Design the frame that carries the control panel of a laboratory shaker. Origin: panel centre; depths run inward from its face.

- The housing's seat is 222.4 × 66.4 mm at the face, corner radius 7.2, and narrows at 32° all round. Four 2.9 mm tapping screws come from behind at (±99, ±14), from a face 12.3 mm deep.
- A film 207 × 52.5 × 0.25 mm covers the front and must lie sunk and unbroken. Its keys have hollows 0.4 mm high.
- The circuit board, 184 × 44 mm, lies 12.3 mm deep. It can take 2.9 mm screws wherever it is free of parts, and has a 4.3 mm hole at (0, 17) for the stub of a cut sprue.
- On the board: two displays 50.3 × 19 mm, 8 mm high, at (±32, 6.5); a 3 mm lamp at (63.5, 9.5); five key switches at y −16.5 and x −51, −32, 13, 32 and 51, tips 2.8 mm deep. Each needs 0.2 mm of free gap under its key.
- Key presses reach 5 N. Wiped with ethanol.
- 3,000 a year.

The switch tips fix the main depth. With a film hollow of 0.4 mm and a gap of 0.2 mm, the film must lie 3 mm below the face. That gives a sunk floor inside a 3.5 mm rim.

The part is moulded in ABS with a 2.5 mm floor, and its flanks follow the seat's 32° with 0.2 mm play. All openings draw straight out: two windows 1 mm larger than the displays, a hole for the lamp and five 10 mm key holes. Round each key hole the floor is relieved 0.5 mm deep over 15 mm, so the film can flex.

Nine bosses of 6 mm reach the 12.3 mm plane: four for the housing and five for the board. Three of the board's bosses stand in the row of keys, at x −41.5, 0 and 41.5, so that a press hardly bends the board. The screw holes end 1 mm below the film's seat and leave it unbroken. The sprue's post at (0, 17) also runs back to the board's plane, where the board's hole takes its stub.

The part in CadQuery (millimetres):

```python
"""Bezel."""

import math
import cadquery as cq


def tan(degrees):
    return math.tan(math.radians(degrees))


def pair(x, y):
    return [(-x, y), (x, y)]


def four(x, y):
    return pair(x, -y) + pair(x, y)


WALL = 2.5
SMALL_BOSS_D = 6
SMALL_PILOT = 2.3
BEZEL, BEZEL_R, BEZEL_RIM, BEZEL_SUNK = (222, 66), 7, 3.5, 3
BEZEL_FLANK = 32
BEZEL_SCREWS = four(99, 14)
OVERLAY = (207, 52.5)
DOME_H = 0.4
READOUTS = pair(32, 6.5)
READOUT = (50.3, 19, 8)
KEYS, KEY_HOLE = [(x, -16.5) for x in (-51, -32, 13, 32, 51)], 10
KEY_H = 9.5
KEY_GAP, KEY_RELIEF = 0.2, (15, 0.5)  # the film is free over this round and gives to 2 N
LAMP_AT = (63.5, 9.5)
LAMP_D = 3.4
BOARD_DEPTH = BEZEL_SUNK - DOME_H + KEY_GAP + KEY_H
BOARD_SCREWS = pair(41.5, -16.5) + [(0, -16.5)] + pair(86, 16)
GATE_AT = (0, 17)
GATE_D = 4


def pilot(d, depth):
    """A cored hole for a tapping screw, from its mouth along +z."""
    return cq.Solid.makeCone(d / 2 + 0.05, d / 2 + 0.05 - depth * tan(0.55), depth)


def flare(d, height):
    """A round that widens along +z with one degree of draft."""
    return cq.Solid.makeCone(d / 2, d / 2 + height * tan(1), height)


def rounded(width, height, radius, depth):
    """A rounded rectangle at a depth below the panel's plane."""
    sketch = cq.Sketch().rect(width, height).vertices().fillet(radius).reset()
    return sketch.moved(cq.Location(cq.Vector(0, 0, -depth)))


def dish(grow, top, bottom):
    """The bezel's tapered outline between two depths, in the panel's plane."""
    outlines = [
        rounded(
            *[size + 2 * (grow - depth * tan(BEZEL_FLANK)) for size in BEZEL],
            BEZEL_R + grow - 0.4 * depth,
            depth,
        )
        for depth in (top, bottom)
    ]
    return cq.Workplane("XY").placeSketch(*outlines).loft(ruled=True)


def bezel_front():
    """The bezel's sunk floor, the keys' reliefs, and the openings for readouts, lamp and keys."""
    back = cq.Workplane("XY", origin=(0, 0, -BEZEL_SUNK - WALL))
    sunk = (
        cq.Workplane("XY")
        .placeSketch(
            rounded(BEZEL[0] - 2 * BEZEL_RIM, BEZEL[1] - 2 * BEZEL_RIM, BEZEL_R - BEZEL_RIM + 1, 0),
            rounded(OVERLAY[0] + 1, OVERLAY[1] + 1, 2, BEZEL_SUNK),
        )
        .loft(ruled=True)
    )
    reliefs = (
        cq.Workplane("XY", origin=(0, 0, -BEZEL_SUNK))
        .pushPoints(KEYS)
        .circle(KEY_RELIEF[0] / 2)
        .extrude(-KEY_RELIEF[1])
    )
    draft = 2 * WALL * tan(1)
    window = (
        cq.Workplane("XY")
        .rect(READOUT[0] + 1, READOUT[1] + 1)
        .workplane(offset=WALL)
        .rect(READOUT[0] + 1 + draft, READOUT[1] + 1 + draft)
        .loft(ruled=True)
        .val()
    )
    return (
        sunk.union(reliefs)
        .union(back.pushPoints(READOUTS).eachpoint(window, True))
        .union(back.pushPoints(KEYS).eachpoint(flare(KEY_HOLE, WALL), True))
        .union(back.pushPoints([LAMP_AT]).eachpoint(flare(LAMP_D + 0.8, WALL), True))
    )


boss_h = BOARD_DEPTH - BEZEL_SUNK - WALL
mouths = cq.Workplane("XY", origin=(0, 0, -BOARD_DEPTH))
screws = mouths.pushPoints(BOARD_SCREWS + BEZEL_SCREWS)

result = (
    dish(0, 0, BEZEL_SUNK + WALL)
    .union(screws.eachpoint(flare(SMALL_BOSS_D, boss_h), True))
    .union(mouths.pushPoints([GATE_AT]).eachpoint(flare(GATE_D, boss_h), True))
    .cut(screws.eachpoint(pilot(SMALL_PILOT, BOARD_DEPTH - BEZEL_SUNK - 1), True))
    .cut(bezel_front())
)
```
